Design the block between a lifting column and the robot's waist. Datum: column axis, top of the inner tube; −y is forward; mm.

- The tube has M5 screw ports at (±48, ±26).
- Fully lowered, the block comes to rest on a collar round the tube, level with its top, 109 square inside and 120 outside.
- The waist drum's foot lies 45 up, x ±32, y −32 to 16, with M6 threads at (±20, ±9).
- Beyond x ±41 the waist's ears sweep a 51.5 radius about an axis at y −50, 95 up. Fully bowed, they lie along a 45° plane through y −56, 24 up, and y −35, 45 up.
- A 16 mm stop button, 28 deep, faces backward, 19 up.
- A 4 mm harness comes down at (−37.5, −14).

A stop on the waist brake gives 250 N m about x. The column is also hoisted from here, about 300 N. Make 300 a year.

The block is milled from 6061, 112 mm square and 45 high, and hollowed from below. That leaves an 8 mm roof under the drum, room for button and harness, and a 3.5 mm back wall as the button's panel.

The drum's screws go up through the roof. In a brake stop the drum pries on its front edge, and each rear M6 takes 250,000 × 41 / (2 × (23² + 41²)) = 2.3 kN. If the brake catches the waist as it rises, the drum pries on its rear edge, and each front M6 takes 250,000 × 25 / (2 × (7² + 25²)) = 4.6 kN. Both are well within an M6. The tube's four M5 screws go down deep counterbores in the 14 mm side walls, so they can be reached from above.

The front corners are bevelled 22 mm at 45°, beyond x ±32 only, which clears the bowed ears by a little under 1 mm and keeps the front solid under the drum. The bevels are cut on an angle plate. Two M8 threads in the roof take eye bolts.

The model, in build123d:

```python
"""Riser. Its front is flat, and bevelled at both sides for the waist fork's ears.
z = 0 is the floor; the brief's datum, the top of the inner tube, lies at z = 963."""

from dataclasses import dataclass, replace
from build123d import *

SLEEVE_TOP = 953
RISER_TOP = 1008
PITCH = {2: 0.4, 2.5: 0.45, 3: 0.5, 4: 0.7, 5: 0.8, 6: 1, 8: 1.25}
CLEARANCE = {2: 2.4, 2.5: 2.9, 2.9: 3.4, 3: 3.4, 4: 4.5, 5: 5.5, 6: 6.6, 8: 9}
HEAD = {2: 3.8, 2.5: 4.5, 2.9: 5.5, 3: 5.5, 4: 7, 5: 8.5, 6: 10, 8: 13}
CAP, SUNK, TAPPING = "ISO4762", "ISO10642", "TAPPING"  # screws in metal and lock nuts are set with threadlocker
HERE, FLIP = Location(), Rot(180, 0, 0)
SIDE_VIEW = Plane.YZ.location
X = Vector(1, 0, 0)
Y = Vector(0, 1, 0)
CUT = Mode.SUBTRACT


def facing(point, way, across=None):
    """A frame at a point, its z along way and its x along across."""
    return Plane(origin=point, z_dir=way, x_dir=across).location


def corners(x, y):
    return [(x, y), (-x, y), (-x, -y), (x, -y)]


@dataclass
class Hole:
    """Drilled from the origin of a frame along its -z."""
    at: Location
    d: float
    depth: float
    tap: float = 0
    tap_depth: float = 0
    sink: float = 0
    flat: bool = False
    ream: bool = False
    through: bool = False


@dataclass
class Screws:
    """A set of like screws: each spot is under a head, and grip is the length that passes the clamped piece."""
    size: float
    length: float
    grip: float
    spots: list
    kind: str = CAP

    @property
    def name(self):
        word = {CAP: "Cap screw M", SUNK: "Countersunk screw M", TAPPING: "Tapping screw "}[self.kind]
        return f"{word}{self.size}x{self.length}"

    def moved(self, frame):
        return replace(self, spots=[frame * spot for spot in self.spots])

    def clear(self, counterbore=0):
        sink = 2.24 * self.size if self.kind == SUNK else 0
        heads = [Hole(spot * Pos(0, 0, counterbore), HEAD[self.size] + 0.5, counterbore, flat=True) for spot in self.spots if counterbore]
        return heads + [Hole(spot, CLEARANCE[self.size], self.grip, sink=sink, through=True) for spot in self.spots]

    def tapped(self, through=0):
        mouths, engaged = [spot * Pos(0, 0, -self.grip) for spot in self.spots], self.length - self.grip
        if self.kind == TAPPING:
            return [Hole(mouth, 2.3, engaged + 1) for mouth in mouths]
        pitch = PITCH[self.size]
        thread = through or engaged + 2 * pitch
        return [Hole(mouth, self.size - pitch, through or thread + 2 * pitch, self.size, thread, through=bool(through)) for mouth in mouths]

    def threads(self, through=0):
        return [{"male": False, "d": self.size, "pitch": PITCH[self.size], "from": hole.at.position,
                 "to": (hole.at * Pos(0, 0, -hole.tap_depth)).position} for hole in self.tapped(through)]


def outline(points):
    """A closed sketch through (x, y) or (x, y, corner radius)."""
    with BuildSketch() as sketch:
        with BuildLine():
            Polyline([p[:2] for p in points], close=True)
        make_face()
        for x, y, radius in (p for p in points if len(p) == 3 and p[2]):
            fillet(sketch.vertices().sort_by_distance((x, y, 0))[0], radius)
    return sketch.face()


def both_sides(points):
    """The right half of an outline, completed by its mirror image."""
    return [*points, *[(-p[0], *p[1:]) for p in reversed(points) if p[0]]]


def prism(sketch, z0, z1, at=HERE, mode=Mode.ADD):
    extrude(sketch.moved(at * Pos(0, 0, min(z0, z1))), abs(z1 - z0), dir=Plane(at).z_dir, mode=mode)


def rectangle(xs, ys, radius=0):
    return outline([(xs[i], ys[j], radius) for i, j in ((0, 0), (1, 0), (1, 1), (0, 1))])


def block(xs, ys, zs, radius=0, at=HERE, mode=Mode.ADD):
    prism(rectangle(xs, ys, radius), *zs, at, mode)


def drill(holes):
    tools = []
    for hole in holes:
        down = Plane(hole.at * FLIP)
        tools.append(Solid.make_cylinder(hole.d / 2, hole.depth, down))
        if hole.tap:
            tools.append(Solid.make_cylinder(hole.tap / 2, hole.tap_depth, down))
        if hole.sink:
            tools.append(Solid.make_cone(hole.sink / 2, hole.d / 2, (hole.sink - hole.d) / 2, down))
    if tools:
        add(tools, mode=CUT)


def span(size, middle=0):
    return middle - size / 2, middle + size / 2


PORT_SCREW = 5
FLOOR_PLATE_Z = (445, 453)
CAP_TOP = SLEEVE_TOP + 10


@dataclass(eq=False)
class Stage:
    """An extruded tube with chamfered corners and a screw port in each."""
    width: float
    corner: float
    z0: float
    z1: float
    side_port: tuple = ()  # where the ports lie on the side walls instead

    @property
    def ports(self):
        inset = (self.width - self.corner) / 2 - 3.5
        return corners(*self.side_port or (inset, inset))

    def screws(self, length, grip, top, kind=CAP):
        spots = [Pos(x, y, self.z1 + grip) if top else Pos(x, y, self.z0 - grip) * FLIP for x, y in self.ports]
        return Screws(PORT_SCREW, length, grip, spots, kind)


INNER_STAGE = Stage(108, 22, FLOOR_PLATE_Z[1], CAP_TOP, (48, 26))
RISER_SCREWS = INNER_STAGE.screws(30, 16, True)
DRUM_WIDTH = 64
RISER_SIZE = 112
RISER_BEVEL = 22
DRUM_SCREWS = Screws(6, 20, 8, [Pos(x, y, RISER_TOP - 8) * FLIP for x in (-20, 20) for y in (-9, 9)])
WAIST_LEAD = (-37.5, -14)
BUTTON_AT, BUTTON_THREAD, BUTTON_PANEL = facing((0, RISER_SIZE / 2, 982), Y, X), (16, 1, 10), 3.5  # the stop button, behind the riser
BUTTON_HOLE = Hole(BUTTON_AT, BUTTON_THREAD[0] + 0.2, BUTTON_PANEL, flat=True, through=True)
RISER_HOLES = RISER_SCREWS.clear(counterbore=RISER_TOP - CAP_TOP - RISER_SCREWS.grip) + DRUM_SCREWS.clear()
RISER_HOLES += [Hole(Pos(*WAIST_LEAD, RISER_TOP), 8, 8, through=True)]
RISER_HOLES += Screws(8, 0, 0, [Pos(x, 44, RISER_TOP) for x in (-32, 32)]).tapped(through=8)  # for eye bolts, to hoist the column


def octagon(width, corner, radius=1):
    a, b = width / 2, width / 2 - corner
    return outline(both_sides([(b, -a, radius), (a, -b, radius), (a, b, radius), (b, a, radius)]))


bevelled = True

front = -RISER_SIZE / 2
bevel = outline([(front, RISER_TOP - RISER_BEVEL), (front + RISER_BEVEL, RISER_TOP), (front, RISER_TOP)])
with BuildPart() as part:
    prism(octagon(RISER_SIZE, 8), CAP_TOP, RISER_TOP)
    for s in (-1, 1) * bevelled:
        prism(bevel, s * DRUM_WIDTH / 2, s * RISER_SIZE, SIDE_VIEW, CUT)
    block(span(84), (-28, -front - BUTTON_PANEL), (CAP_TOP, RISER_TOP - 8), 9, mode=CUT)
    drill(RISER_HOLES + [BUTTON_HOLE] * bevelled)

result = part.part
```
